- Carries a drone's battery under the hub and shields it from the ground.
- Datum: midway between two upright side rails, x toward the tail.
- Rails: 3 mm thick, 52 mm long (x = -26 to 26) with a 15 mm wide post at each end, inner faces 37 mm apart, each with two slots 8.1 x 3.1 mm at x = ±18.5.
- Pack: 105 x 34 x 25 mm, 180 g, from x = -15.5 to 89.5, on a 96 x 22 mm non-slip pad.
- A 3 mm upright stop stands on the tray from x = -18.5 to -15.5.
- Two straps, 20 mm wide and 1.2 thick, go round pack and tray at x = 0 and 37, the first inside the rails.
- Screws above, at x = -1.75 and -32.25, y = ±15.25, need a driver from below.
- Behind x = 45, legs leave 20 mm each side of the centre line.
- Hard landing: 36 N down, centred at x = 37.
- 50 a year, for use on damp grass.

Most of the pack lies behind the rails, so the tray is a cantilever. In a hard landing the rear tabs carry 36 x 55.5 / 37 = 54 N and the front ones are pulled up with 18 N. All four therefore sit in closed slots, glued.

Routed 3 mm birch plywood is enough, but only with its face grain along the tray. Just behind the rails, about 21 N of the pack's load acts at 31 mm on a section 29 mm wide, which gives about 15 MPa. Three-ply birch bears about 60 MPa along the face grain but only about 10 MPa across it, so a tray cut the other way would break. For damp grass the sheet must have a waterproof bond, and the tray is varnished once it is glued in.

The tray is 113 mm long and supports all but the pack's last 2.5 mm. It is 30 mm wide, which lets the straps pass inside the rails and keeps clear of the legs. Only at the tabs does it widen to the full 37 mm, and the 22 mm between those places takes the front strap. Two notches of 7 mm diameter in the edges let the driver through; the other two screws lie ahead of the tray's end.

The model, in CadQuery:

```python
"""Battery tray. Carries all but the pack's last 2.5 mm, and shields it from the ground; x = 0 between the rails' posts."""

import cadquery as cq

PLY = 3  # the sheet as measured: every slot follows it
RELIEF = 1.1  # radius that frees a tab's corner from the 2 mm cutter
RAIL_X, RAIL_Y, RAIL_L = 17, 20, 52
RAIL_POST = 15
RAIL_TAB = 8
TRAY_L, TRAY_W, DRIVER_WAY = 113, 30, 7  # notched, so that a driver reaches the power board's screws
BAY_W, RAIL_PITCH = 2 * RAIL_Y - PLY, RAIL_L - RAIL_POST
POWER_PITCH = 30.5


def reliefs():
    """Centres of the reliefs at the square inside corners: a dog-bone in each."""
    centres = []
    for post in (-RAIL_PITCH / 2, RAIL_PITCH / 2):
        for side in (-1, 1):
            corners = [(post + side * RAIL_TAB / 2, BAY_W / 2)]
            if post + side * RAIL_POST / 2 > -RAIL_L / 2:  # the first post is flush with the tray's end
                corners.append((post + side * RAIL_POST / 2, TRAY_W / 2))
            for x, y in corners:
                centres += [(x + side * 0.7, y + 0.7), (x + side * 0.7, -y - 0.7)]
    return centres


tray = (
    cq.Workplane("XY", origin=(-RAIL_L / 2, 0, 0))
    .box(TRAY_L, TRAY_W, PLY, centered=(False, True, False))
    .edges("|Z and >X")
    .fillet(4)
)

rails = cq.Workplane("XY").rarray(RAIL_PITCH, 1, 2, 1)
tray = tray.union(rails.rect(RAIL_POST, BAY_W).extrude(PLY))
tray = tray.union(
    cq.Workplane("XY").rarray(RAIL_PITCH, 1, 2, 1).rect(RAIL_TAB, BAY_W + 2 * PLY).extrude(PLY)
)

tray = tray.cut(
    cq.Workplane("XY", origin=(POWER_PITCH / 2 - RAIL_X, 0, 0))
    .rarray(1, POWER_PITCH, 1, 2)
    .circle(DRIVER_WAY / 2)
    .extrude(PLY)
)
tray = tray.cut(cq.Workplane("XY").pushPoints(reliefs()).circle(RELIEF).extrude(PLY))

result = tray
```
